Please design the belly plate of a six-legged walking robot. It steadies the lower ends of six hip pivots. Datum is the plate's centre, x toward the rear.

- Hip axes: (±75, ±40) and (0, ±65) mm. Each carries a flanged ball bearing, 8 mm outside and 4 mm long overall, with a flange 9.5 × 0.9 mm that rests on the plate's upper face. All six bearings already hang from the hips when the plate goes on from below.
- Four pillars with M3 threads stand on it at (±28.5, ±18.5).
- A fuse holder, 20 × 22 mm, sits on top with M3 threads at (−55.5, ±7).
- A battery hangs above the middle, and two fingers must reach its tie from below.

Each bearing pushes sideways with up to 61 N. Users want M3 fixing points for additions. Use is indoors and dry. We need 800 a year.

The six bearing seats set the accuracy; everything else is clearance. I cut the plate by laser from 3 mm 5052-H32 and finish the seats afterwards to 8 mm H7, because a laser edge is too rough to locate a bearing. The seats are masked when the plate is anodised.

Below its flange a bearing is 3.1 mm long, so 3 mm of sheet supports nearly all of it. Less the lead-in, pressure is 61 / (8 × 2.7) = 2.8 MPa. Since the plate must slip over six bearings at once, each seat has a 0.3 mm, 45° lead-in on the upper face.

Round lobes of 12.5 mm radius leave 8.2 mm of metal outside each lead-in. Hollow arcs of 35 mm radius join the lobes and save weight. A 44 × 40 mm window with 3 mm corners lets the fingers in and stays 5 mm clear of the pillar holes. Pillars and fuse holder get 3.2 mm holes, and more of the same size are spread over the plate for additions.

The part in build123d (millimetres):

```python
"""Lower plate."""

import math
from build123d import *

PLATE_T = 3
CORNER_HIP = (75, 40)
MIDDLE_HIP = (0, 65)
LOBE_R = 12.5
SCALLOP_R = 35
M3_CLEAR = 3.2
END_HOLE_X, END_HOLE_PITCH = 55.5, 7
SPARE_HOLES = [(END_HOLE_X, 0), (END_HOLE_X, END_HOLE_PITCH), (47.5, 25), (38.5, 33), (25.5, 37.5), (0, 37.5), (18, 28.5)]  # one quarter
CENTRE_HOLE_X = 35.5
WINDOW_L, WINDOW_W, WINDOW_R = 44, 40, 3  # in the lower plate: two fingers reach the battery's tie through it
BEARING_D = 8
BEARING_LEAD_IN = 0.3
LEGS = {
    "left front": ((-CORNER_HIP[0], -CORNER_HIP[1]), -144, -70),
    "left middle": ((MIDDLE_HIP[0], -MIDDLE_HIP[1]), -87, -61),
    "left rear": ((CORNER_HIP[0], -CORNER_HIP[1]), -34.5, -66.5),
    "right front": ((-CORNER_HIP[0], CORNER_HIP[1]), 144, -70),
    "right middle": (MIDDLE_HIP, 90, -65.5),
    "right rear": (CORNER_HIP, 19.5, -67),
}
BOARD_HOLES = (57, 37)
HIPS = [hip for hip, _, _ in LEGS.values()]
POSTS = [(sx * BOARD_HOLES[0] / 2, sy * BOARD_HOLES[1] / 2) for sx in (-1, 1) for sy in (-1, 1)]


def quarters(points):
    """The points and their mirror images about both axes."""
    return sorted({(sx * x, sy * y) for x, y in points for sx in (-1, 1) for sy in (-1, 1)})


def blended(corners):
    """A face whose outline runs anticlockwise round corners (centre, radius, link). Link is the radius of the
    tangent arc to the next corner, or None for a straight line. Hollow corners and links have negative radii."""
    leaves, meets = [], []
    for (a, ra, link), (b, rb, _) in zip(corners, corners[1:] + corners[:1]):
        a, b = Vector(a), Vector(b)
        span, along = (b - a).length, (b - a).normalized()
        left = along.rotate(Axis.Z, 90)
        if link is None:
            lean = (ra - rb) / span
            out_a = out_b = along * lean - left * math.sqrt(1 - lean**2)
        else:
            run = ((link - ra) ** 2 - (link - rb) ** 2 + span**2) / (2 * span)
            centre = a + along * run + left * math.copysign(math.sqrt((link - ra) ** 2 - run**2), link)
            out_a, out_b = (a - centre) / (link - ra), (b - centre) / (link - rb)
        leaves.append((a + out_a * ra, out_a.rotate(Axis.Z, 90)))
        meets.append((b + out_b * rb, out_b.rotate(Axis.Z, 90)))
    edges = []
    for k, (_, _, link) in enumerate(corners):
        edges.append(Edge.make_tangent_arc(*meets[k - 1], leaves[k][0]))
        edges.append(Edge.make_tangent_arc(*leaves[k], meets[k][0]) if link else Edge.make_line(leaves[k][0], meets[k][0]))
    return Face(Wire(edges))


def body_outline():
    return blended([(hip, LOBE_R, -SCALLOP_R) for hip in sorted(HIPS, key=lambda p: math.atan2(p[1], p[0]))])


with BuildPart() as plate:
    extrude(body_outline(), PLATE_T, dir=(0, 0, 1))
    with BuildSketch():
        with Locations(*POSTS, *quarters([*SPARE_HOLES, (CENTRE_HOLE_X, 0)])):
            Circle(M3_CLEAR / 2)
        RectangleRounded(WINDOW_L, WINDOW_W, WINDOW_R)
    extrude(amount=PLATE_T, mode=Mode.SUBTRACT)
    with Locations(*[(x, y, PLATE_T) for x, y in HIPS]):  # H7 seats for F693ZZ bearings
        CounterSinkHole(BEARING_D / 2, BEARING_D / 2 + BEARING_LEAD_IN, counter_sink_angle=90)

result = plate.part
```
